We need the front rail of a hand-held egg lifter, 2,000 a year. Three rows of suction cups hang from it. Take x from its middle and z from its underside.

Each row hangs on a plastic slider, 33 mm long: a 10 mm wide body below, a 6.6 mm neck, and a head 12.6 wide and 3 high whose underside is at z 1.7. The rows sit at x −94, 0 and 94; the outer two slide inward 13.2 mm. The middle one is pinned by a 3 mm dowel at x 7, which also locates the spine above. The spine is held by M4 screws at x 0 and ±14.5, reaching 6 mm below the rail's top. Row 1 must stop when its slider's inner end reaches x −64.3.

Two other rails will use the same section; in one, a track 10 wide and 2.4 thick lies on a slider's head. Moving links pass 9.5 mm behind the centre line. Allow 10 N down at each outer row, wet use, and 250 mm of length.

A straight slot that also carries the load suits an extrusion, and three rails share the die. I use 6063-T6, which extrudes well and stands wet use.

The section is 17 × 12 mm, which leaves 1 mm to the passing links. The slot is 7 mm wide and its lips 1.5 mm thick, so the slider has 0.2 mm on each face. The load is small: 10 N at 80 mm from the outer spine screw is 0.8 N m, about 4 MPa.

Threads decide the roof. At 2.4 mm it would hold three turns of M4; a 7 mm wide rib underneath makes it 4.5 mm, about six turns. The rib's face is at z 7.5, above the track, whose top is at 7.1.

A length of 235 mm carries the sliders fully, with 7 mm beyond them. On the mill it gets three spine holes, a reamed 3 mm dowel hole at x 7, and an M4 hole at x −62.2 for the stop screw.

The model, in CadQuery:

```python
"""Front rail."""

from math import sqrt
import cadquery as cq

CUP_PITCH = 48
ROW_PITCH, ROWS = 47, (1, 2, 3, 4, 5)
STAGGER = CUP_PITCH / 2  # how far rows 2 and 4 move back for the honeycomb
CLOSE_UP = ROW_PITCH - sqrt(ROW_PITCH**2 - STAGGER**2)  # each gap narrows by this in the honeycomb
ROW_X = {row: ROW_PITCH * (row - 3) for row in ROWS}
RAIL_W, RAIL_H, RAIL_SLOT = 17, 12, 7
RAIL_WALL, RAIL_LIP, RAIL_ROOF, RAIL_CORNER = 1.8, 1.5, 2.4, 1.5
RAIL_RIB_W, RAIL_TAPPED = 7, 4.5  # a rib under the roof gives the threads their length
TAP_LEAD = 0.3  # countersink of each hole
RAIL_L = 235
SLIDER_L = 33
DATUM_X = 7
DATUM_D = 3
M4 = 4
STOP_X = round(ROW_X[1] + 2 * CLOSE_UP + SLIDER_L / 2 + M4 / 2 + 0.1, 1)  # row 1 meets this screw in the honeycomb
SPINE_SCREW_X = (-14.5, 0, 14.5)
RAIL_HALF = [(RAIL_RIB_W / 2, RAIL_H - RAIL_TAPPED), (RAIL_RIB_W / 2 + RAIL_TAPPED - RAIL_ROOF, RAIL_H - RAIL_ROOF), (RAIL_W / 2 - RAIL_WALL, RAIL_H - RAIL_ROOF),
             (RAIL_W / 2 - RAIL_WALL, RAIL_LIP), (RAIL_SLOT / 2, RAIL_LIP), (RAIL_SLOT / 2, 0), (RAIL_W / 2, 0), (RAIL_W / 2, RAIL_H)]
FRONT_HOLES = [(x, M4) for x in (*SPINE_SCREW_X, STOP_X)] + [(DATUM_X, DATUM_D)]


def is_lower(edge):
    center = edge.Center()
    return abs(center.y) > RAIL_W / 2 - 0.1 and center.z < 0.1


length = RAIL_L
holes = FRONT_HOLES

bar = (
    cq.Workplane("YZ")
    .polyline(RAIL_HALF + [(-y, z) for y, z in reversed(RAIL_HALF)])
    .close()
    .extrude(length / 2, both=True)
)
bar = bar.edges("|X").filter(lambda e: not is_lower(e)).fillet(0.5)
bar = bar.edges("|X").filter(is_lower).fillet(RAIL_CORNER)

for x, diameter in holes:
    bar = (
        bar.copyWorkplane(cq.Workplane("XY", origin=(0, 0, RAIL_H)))
        .pushPoints([(x, 0)])
        .cskHole(diameter, diameter + 2 * TAP_LEAD, 90, depth=RAIL_TAPPED + 1)
    )

result = bar
```
